A toy's battery bay holds three AA cells side by side. At the two ends of the series circuit we need a contact that joins a cell to a supply lead. One and the same piece must serve both places: at one it touches a plus pole, at the other it carries a soldered coil spring, 8 mm outside and 6.8 mm inside.

The contact slides down from the open side into a slot 0.55 mm wide and 12.6 mm long, behind lips 1.45 mm thick that leave 9.8 mm clear. From the bay's floor it is 15.1 mm to the door, and the cell's axis lies 7.2 mm up. The floor is 1.3 mm thick and has an opening under the contact's middle, 4 mm along the plate and 1.3 mm across it. The lead is soldered behind the floor.

Current is 0.6 A running and 1.1 A at most; the cell presses with about 6 N. Required: 400,000 a year.

At 400,000 a year this is a job for a progressive die. I use 0.4 mm DC01 steel strip, nickelled so that it resists corrosion and takes solder. It drops freely into the 0.55 mm slot.

The plate is 12.4 by 14.4 mm with rounded corners. Standing on the floor, its middle falls on the cell's axis. There a button is pressed up by 0.8 mm. Its flat top, 5 mm across, meets the plus pole, and its foot, 6.6 mm across, centres the coil spring, so one shape serves both ends.

The lips set the button's height. Slot and lips take up 2 mm, and plate and button fill 1.2 mm of that. An AA cell's plus pole may stand as little as 1 mm proud, and such a cell still stays 0.2 mm clear of the lips. With a button of 0.6 mm it would meet the lips just as its pole touches, and nothing would be left for tolerances.

A tag 3.2 mm wide and 5 mm long passes through the floor. It has a 1.5 mm hole for the lead and is twisted behind the floor to lock the plate.

CAD program (FreeCAD, mm):

```python
"""End contact. The origin is the middle of the plate's back and z points at the cell, so the bay's floor lies at y = -7.2.
BAY_FLOOR and CELL_Y are depths from the toy's middle and serve only to work out the plate's height."""

import FreeCAD as App
import Part
from FreeCAD import Vector

BAY_FLOOR = 14.6
CELL_D = 14.3
CELL_Y = BAY_FLOOR + CELL_D / 2 + 0.05
CONTACT_T, CONTACT_W, CONTACT_H, CONTACT_DIMPLE = 0.4, 12.4, 2 * (CELL_Y - BAY_FLOOR), 0.8  # the button reaches a short plus pole between the lips


def rounded_plate(width, height, radius, y=0):
    """A sheet of the contact's thickness with round corners, centred on (0, y)."""
    box = Part.makeBox(width, height, CONTACT_T, Vector(-width / 2, y - height / 2, 0))
    corners = [e for e in box.Edges if e.BoundBox.ZLength > CONTACT_T / 2]
    return box.makeFillet(radius, corners)


DIMPLE_R, TAG_W, TAG_L, TAG_HOLE = 2.5, 3.2, 5, 1.5
length = CONTACT_W
dimples = [0]

foot = DIMPLE_R + CONTACT_DIMPLE
plate = rounded_plate(length, CONTACT_H, 0.8)
# the tag is twisted behind the bay's floor to lock the plate; drawn straight
plate = plate.fuse(rounded_plate(TAG_W, 2 * TAG_L, 0.8, -CONTACT_H / 2)).removeSplitter()
plate = plate.cut(Part.makeCylinder(TAG_HOLE / 2, CONTACT_T + 2, Vector(0, 1.6 - CONTACT_H / 2 - TAG_L, -1)))
for x in dimples:
    plate = plate.fuse(Part.makeCone(foot, DIMPLE_R, CONTACT_DIMPLE, Vector(x, 0, CONTACT_T))).removeSplitter()
    plate = plate.cut(Part.makeCone(foot, DIMPLE_R, CONTACT_DIMPLE, Vector(x, 0, 0)))

result = plate.removeSplitter()
Part.show(result)
```
